This piece carries a palletizing robot on the floor; 400 a year. Sizes are from the swing axis and the floor. Eight M24 bolts stand at (±462, ±110) and (±110, ±462), in bushes that are pressed into 36 mm holes. Truck forks of 160 by 60 must pass through from the front. At 490 sits the swing reducer: 400 pilot, sixteen tapped M20 on 310, a 16 mm dowel at (−155, 0), an oil drain at (0, −155). A stop with a round-ended foot 43.6 wide, 20 high and 36° long between its end centres slides at radius 305, 27.5° each way, under a 10 mm keeper at radius 273. A round cover, 431 in inner radius, is screwed on at height 161. Inside it a cable loop needs a holder at radius 389, height 175, and a shelf seat at 484. The electrical bracket sits behind at 175, with three M10 at x = −385. The cabinet's earth lug goes under an M8 at (−474, 0). The column that turns on the reducer carries a zeroing cartridge, whose pin needs a notch at (115, 315), height 496. Loads: 44 kNm of tilt, 29.5 kNm of twist, 21 kN down. It gets hosed.

Forks, floor bolts, reducer and cable loop all want their own shape, and at 400 a year one cored sand casting in ductile iron gives them together. A round neck of radius 342 with a 22 mm wall carries the reducer. The tilt puts only 44 kNm / (π × 331² × 22) = 6 MPa in it, so stiffness and sound casting set the wall.

Two tunnels of 208 by 80, 574 apart, take the forks and pass between the bolts. Four foot pads reach out to about 500, and only they touch the floor. The deck at 145 is the floor of the cable loop.

The neck is hollow and open below, so the sixteen M20 go in from underneath. The dowel gets a radial slot, because the pilot already centres the reducer. The stop's groove, the keeper's recess and the shelf's seat are milled into the neck's top from above. Oil drains through a hole to a plug in the neck's side. The rest is painted, but the M8 for the earth lug stands on a cast face: 25 mm across must stay bare there, or the lug sits on paint. Once the lug is tight, lug and bare spot are painted over, or hosing rusts the joint.

CAD program (CadQuery, mm):

```python
"""Base."""

import math
import cadquery as cq


def polar(r, angle, centre=(0, 0)):
    return (centre[0] + r * math.cos(math.radians(angle)), centre[1] + r * math.sin(math.radians(angle)))


def circle_of(count, pcd, first=None):
    """Evenly spaced holes; they straddle the x axis unless the first one's angle is given."""
    return [polar(pcd / 2, (180 / count if first is None else first) + 360 * k / count) for k in range(count)]


def corners(x, y):
    return [(x, y), (-x, y), (-x, -y), (x, -y)]


def pair(centre, pitch, angle):
    return [polar(side * pitch / 2, angle, centre) for side in (1, -1)]


def swung(spots, angle):
    return [polar(math.hypot(x, y), angle + math.degrees(math.atan2(y, x))) for x, y in spots]


DRAFT, STOCK, LEAD_IN = 1.5, 4, 1
DRAIN_D = 8
PITCH = {3: 0.5, 4: 0.7, 5: 0.8, 6: 1, 8: 1.25, 10: 1.5, 12: 1.75, 16: 2, 20: 2.5, 24: 3}
CLEAR = {3: 3.4, 4: 4.5, 5: 5.5, 6: 6.6, 8: 9, 10: 11, 12: 13.5, 16: 17.5, 20: 22}
DOWEL = (16, 50)
HEAVY = {"out_d": 400, "out_spots": circle_of(16, 310), "dowels": [(-155, 0)]}
DOWEL_OUT, DOWEL_SLOT = 22, 18  # of a carrier's face; the length of a dowel's slot in the casting
A1_DRAIN = (0, -155)
OIL_WAY_D = 12
A1_FACE = 490  # above the floor
INLINE_PITCH = 52  # between the loop holder's two screws, which stand along the conduit
PLUG_THREAD, PLUG_PITCH = 18, 1.5
ZEROING_POSE = {"A1": -20}
REACH = {"Long": 111.2}  # from a cartridge's seat to the face with the notch
FEELER = {"tip": 2}
NOTCH_D = 8
FOOT_R, FOOT_LIFT, FOOT_RIM, DECK, DECK_THICK = 497, 12, 34, 145, 22
PAD_OUT, PAD_HALF, PAD_HIGH, POCKET_HALF = 500, 176, 32, 148
ANCHORS = corners(462, 110) + corners(110, 462)
ANCHOR_BUSH_D, ANCHOR_SEAT = 36, 30
FORK_AT, FORK_WIDE, FORK_HIGH, FORK_Z, FORK_WALL = 287, 208, 80, 84, 15
DRUM_R = 435
DRUM_T = 4
DRUM_SCREW_Z = 161
RIM_TOP, RIM_WALL = 175, 15
BASE_DRAINS, BONDING_AT = corners(346, 125), (-474, 0)  # the cabinet's 16 mm2 bonding conductor goes under an M8 screw
NECK_R, NECK_WALL, NECK_TOP, NECK_PLATE, NECK_HOLE = 342, 22, 496, 46, 258
DRUM_SCREWS = {"front": (-80, 0, 80), "rear": (-80, -36, 36, 80)}
DOG_R, DOG_WIDE, DOG_DEEP, DOG_HALF, DOG_SWING = 305, 44, 20, 18, 27.5  # trailing stop; the last two in degrees
KEEPER_R, KEEPER_WIDE, KEEPER_HALF, KEEPER_T, KEEPER_SCREWS = 273, 38, 22, 10, [polar(270, a) for a in range(-18, 19, 9)]
LOOP_R = 389
LOOP_START = 135
SHELF = {"angle": 143, "seat": 484}  # carries the loop's upper leg where its bend never comes
SHELF_RECESS, SHELF_SCREWS = (326, 38, 61), [polar(322, a) for a in range(-48, 49, 24)]
DRAIN_FLAT, DRAIN_Z = 339, 471  # the plug that drains A1, in the neck's side
BRACKET_SCREWS = [(-385, y) for y in (-55, 0, 55)]
TABLE_SEAT = 606
A1_GAUGE = (0, -44)
TABLE_PAD_R = 382
ABOVE = cq.Location(cq.Plane((0, 0, 0), (1, 0, 0), (0, 0, 1)))
BELOW = cq.Location(cq.Plane((0, 0, 0), (1, 0, 0), (0, 0, -1)))


def outline(points):
    """A sketch through (x, y) or (x, y, corner radius)."""
    sketch = cq.Sketch().face(cq.Wire.makePolygon([cq.Vector(p[0], p[1], 0) for p in points], close=True))
    for p in points:
        if len(p) > 2:
            sketch = sketch.reset().vertices(cq.selectors.NearestToPointSelector((p[0], p[1], 0))).fillet(p[2])
    return sketch.reset()


def turned(profile):
    """A body of revolution about z through (radius, z) or (radius, z, corner radius)."""
    return cq.Workplane("XZ").placeSketch(outline(profile)).revolve(360, (0, 0, 0), (0, 1, 0))


def boss(d, root, face, draft=3):
    """A drafted round boss, d across at its face."""
    wider = abs(face - root) * math.tan(math.radians(draft))
    return turned([(0, root), (d / 2 + wider, root), (d / 2, face), (0, face)])


def rounded(long, wide, corner):
    return cq.Sketch().rect(long, wide).vertices().fillet(corner).reset()


def pad(long, wide, corner, root, face, draft=3):
    """A drafted pad with round corners, of this size at its face."""
    wider = abs(face - root) * math.tan(math.radians(draft))
    plane = cq.Workplane("XY", origin=(0, 0, root))
    if not draft:
        return plane.placeSketch(rounded(long, wide, corner)).extrude(face - root)
    return plane.placeSketch(
        rounded(long + 2 * wider, wide + 2 * wider, corner + wider),
        rounded(long, wide, corner).moved(cq.Location((0, 0, face - root))),
    ).loft(ruled=True)


def arc_slot(radius, wide, half, z0, z1, angle=0):
    """A curved slot with round ends whose centres lie half degrees to each side of angle."""
    inner, outer = radius - wide / 2, radius + wide / 2
    first, last = angle - half, angle + half
    return (
        cq.Workplane("XY", origin=(0, 0, z0))
        .moveTo(*polar(inner, first))
        .threePointArc(polar(inner, angle), polar(inner, last))
        .threePointArc(polar(wide / 2, last + 90, polar(radius, last)), polar(outer, last))
        .threePointArc(polar(outer, angle), polar(outer, first))
        .threePointArc(polar(wide / 2, first - 90, polar(radius, first)), polar(inner, first))
        .close()
        .extrude(z1 - z0)
    )


def placed(tool, spots, z=0):
    return [tool.val().moved(cq.Location((x, y, z))) for x, y in spots]


def seats(d, top, floor, spots=((0, 0),), fit=False, island=0):
    """Round seats; a fit has a lead-in at its mouth, and an island is left standing."""
    mouth = [(d / 2, top - LEAD_IN), (d / 2 + LEAD_IN, top)] if fit else [(d / 2, top)]
    return placed(turned([(island / 2, floor), (d / 2, floor), *mouth, (island / 2, top)]), spots)


def flats(size, top, floor, spots, corner=10):
    return placed(pad(*size, corner, 0, top - floor, 0), spots, floor)


def holes(d, top, deep, spots, kind="drilled", pitch=None):
    """Holes that are drilled, blind, pointed, bored, notch, tapped or tapped through."""
    steps = [(d / 2, 0), (d / 2, -deep)]
    if kind == "tapped":
        pitch = pitch or PITCH[d]
        core = (d - pitch) / 2
        steps += [(core, -deep), (core, -deep - 3 * pitch)]
    if kind == "bored":
        steps[:1] = [(d / 2 + LEAD_IN, 0), (d / 2, -LEAD_IN)]
    if kind == "notch":
        steps[:1] = [(NOTCH_D / 2 + 0.5, 0.5), (d / 2, (d - NOTCH_D) / 2)]
    tip = steps[-1][1] - (0.3 * d if kind == "pointed" else 0)
    return placed(turned([(0, steps[0][1]), *steps, (0, tip)]), spots, top)


def dowel_slots(spots, face):
    """They point at the reducer's axis: its pilot centres it, and its dowels only clock it"""
    tools = []
    for x, y in spots:
        slot = cq.Workplane("XY").slot2D(DOWEL_SLOT, DOWEL[0], math.degrees(math.atan2(y, x))).extrude(DOWEL_OUT + 1)
        tools += placed(slot, [(x, y)], face - DOWEL_OUT - 1)
    return tools


def notch(face, at=(0, 0)):
    return holes(FEELER["tip"], face, 6, [at], "notch")


def cut_features(part, side, tools):
    """Cuts the seats, flats and holes of one side into the part."""
    return part.newObject([part.val().cut(*[tool.moved(side) for tool in tools]).clean()])


QUARTERS = (0, 90, 180, 270)
LOOP_HOLDER = polar(LOOP_R, LOOP_START)
DOG_GROOVE_HALF = DOG_HALF + DOG_SWING
BASE_SIDES = [
    (BELOW, [
        *flats((150, 380), STOCK, 0, [(-440, 0), (440, 0)]),  # foot pads
        *flats((380, 150), STOCK, 0, [(0, -440), (0, 440)]),  # foot pads
        *holes(ANCHOR_BUSH_D, 0, PAD_HIGH + 2, ANCHORS, "bored"),  # anchor holes
    ]),
    (ABOVE, [
        *seats(2 * NECK_R + 10, NECK_TOP + STOCK, NECK_TOP, island=NECK_HOLE - 20),  # top face
        *seats(HEAVY["out_d"], NECK_TOP, A1_FACE, fit=True, island=NECK_HOLE - 20),  # A1 pilot
        *flats((140, 22), NECK_TOP, DRAIN_Z - 15, [(0, -DRAIN_FLAT - 11)]),  # drain flat
        *holes(CLEAR[20], A1_FACE, 42, HEAVY["out_spots"]),  # A1 output screws
        *dowel_slots(HEAVY["dowels"], A1_FACE),
        *holes(OIL_WAY_D, A1_FACE, A1_FACE - DRAIN_Z, [A1_DRAIN], "blind"),  # oil drain
    ]),
]
BASE_BACK_FACES = [
    (BELOW, seats(50, -ANCHOR_SEAT, -ANCHOR_SEAT - 5, ANCHORS)),  # anchor seats
    (ABOVE, seats(344, NECK_TOP - NECK_PLATE + 2, NECK_TOP - NECK_PLATE - 6)),  # screw seats
]
DRUM_ANGLES = [*DRUM_SCREWS["front"], *[180 + a for a in DRUM_SCREWS["rear"]]]


def radial(angle, r, z):
    """A place on an upright cylinder, looking outward."""
    return cq.Location(cq.Plane((*polar(r, angle), z), (*polar(1, angle + 90), 0), (*polar(1, angle), 0)))


FAR_PAD = cq.Location((0, TABLE_PAD_R, TABLE_SEAT), (1, 0, 0), -DRAFT)  # on the column's table
DRAIN_SIDE = radial(-90, DRAIN_FLAT, DRAIN_Z)
BASE_FIRST = [(ABOVE, holes(DRAIN_D, DECK, DECK_THICK + 2, BASE_DRAINS))]  # drain holes
BASE_JIG = [
    (ABOVE, [
        *holes(10, RIM_TOP, 18, BRACKET_SCREWS, "tapped"),  # bracket screws
        *holes(8, RIM_TOP, 16, pair(LOOP_HOLDER, INLINE_PITCH, LOOP_START + 90), "tapped"),  # holder screws
        *holes(10, NECK_TOP - KEEPER_T, 18, KEEPER_SCREWS, "tapped"),  # keeper screws
        *holes(8, SHELF["seat"], 15, swung(SHELF_SCREWS, SHELF["angle"]), "tapped"),  # shelf screws
        *holes(8, PAD_HIGH, 16, [BONDING_AT], "tapped"),  # bonding screw
    ]),
    (DRAIN_SIDE, [
        *holes(16, 0, DRAIN_FLAT + A1_DRAIN[1] + OIL_WAY_D / 2 + 1, [(0, 0)], "pointed"),  # oil drain
        *holes(PLUG_THREAD, 0, 15, [(0, 0)], "tapped", PLUG_PITCH),  # drain plug
    ]),
    (cq.Location((0, 0, 0), (0, 0, 1), ZEROING_POSE["A1"]) * FAR_PAD, notch(-REACH["Long"], A1_GAUGE)),
    *[(radial(a, DRUM_R - DRUM_T, DRUM_SCREW_Z), holes(6, 0, RIM_WALL + 2, [(0, 0)], "tapped through")) for a in DRUM_ANGLES],  # drum screws
]


def about_z(part, angle):
    return part.rotate((0, 0, 0), (0, 0, 1), angle)


def base_skin():
    rim = DRUM_R - DRUM_T
    pocket = (
        pad(200, 2 * POCKET_HALF, 45, DECK + 5, PAD_HIGH)
        .translate((PAD_OUT, 0, 0))
        .cut(boss(2 * DRUM_R, 0, DECK + 10, draft=1.2))
    )
    ribs = [outline([(330, -half), (out, -half, 30), (out, half, 30), (330, half)]).moved(cq.Location((0, 0, z)))
            for z, out, half in ((FOOT_LIFT, PAD_OUT, PAD_HALF), (PAD_HIGH + 4, PAD_OUT - 1, PAD_HALF - 1), (DECK - 6, 404, PAD_HALF - 8))]
    rib = cq.Workplane("XY").placeSketch(*ribs).loft(ruled=True)
    foot = pad(110, 2 * POCKET_HALF + 10, 20, FOOT_LIFT, -STOCK).translate((PAD_OUT - 57, 0, 0))

    skin = turned([(0, FOOT_LIFT), (FOOT_R, FOOT_LIFT), (FOOT_R - 1, FOOT_RIM, 16), (DRUM_R + 6, DECK, 6), (rim, DECK), (rim - 0.6, RIM_TOP),
                   (rim - RIM_WALL + 1, RIM_TOP), (rim - RIM_WALL, DECK, 6), (NECK_R + 8, DECK, 8), (NECK_R, NECK_TOP + STOCK), (0, NECK_TOP + STOCK)])
    for a in QUARTERS:
        skin = skin.union(about_z(rib, a)).union(about_z(foot, a))
    for a in QUARTERS:
        skin = skin.cut(about_z(pocket, a))
    skin = skin.union(pad(78, 180, 12, DECK - 5, RIM_TOP).translate((-361, 0, 0)))  # seat of the box bracket
    holder_seat = pad(86, 80, 6, DECK - 5, RIM_TOP).translate((LOOP_R - 8, 0, 0))
    return skin.union(about_z(holder_seat, LOOP_START))  # seat of the loop holder


def fork_tunnels(long=1100):
    section = (
        cq.Sketch()
        .push([(FORK_AT, FORK_Z), (-FORK_AT, FORK_Z)])
        .rect(FORK_WIDE, FORK_HIGH)
        .reset()
        .vertices()
        .fillet(14)
        .reset()
    )
    return cq.Workplane("YZ").placeSketch(section).extrude(long / 2, both=True)


def base_room():
    inside, roof = NECK_R - NECK_WALL, NECK_TOP - NECK_PLATE
    foot_room = turned([(0, -40), (384, -40), (384, PAD_HIGH, 8), (412, PAD_HIGH, 10), (410, DECK - DECK_THICK, 15), (inside + 8, DECK - DECK_THICK, 8),
                        (inside + 8, DECK), (0, DECK)])
    between_forks = cq.Workplane("XY").box(2 * FOOT_R, 2 * (FORK_AT - FORK_WIDE / 2 - FORK_WALL), 2 * NECK_TOP)
    neck_room = turned([(0, DECK), (inside + 8, DECK), (inside, roof, 25), (NECK_HOLE / 2, roof), (NECK_HOLE / 2 - 3, NECK_TOP + 50), (0, NECK_TOP + 50)])
    return foot_room.intersect(between_forks).union(neck_room)


base = base_skin().cut(base_room()).cut(fork_tunnels())
for side, features in BASE_FIRST + BASE_SIDES + BASE_BACK_FACES + BASE_JIG:
    base = cut_features(base, side, features)
base = (
    base
    .cut(arc_slot(DOG_R, DOG_WIDE, DOG_GROOVE_HALF, NECK_TOP - DOG_DEEP, NECK_TOP))
    .cut(arc_slot(KEEPER_R, KEEPER_WIDE, KEEPER_HALF, NECK_TOP - KEEPER_T, NECK_TOP))
    .cut(arc_slot(*SHELF_RECESS, SHELF["seat"], NECK_TOP, SHELF["angle"]))
)

result = base
```
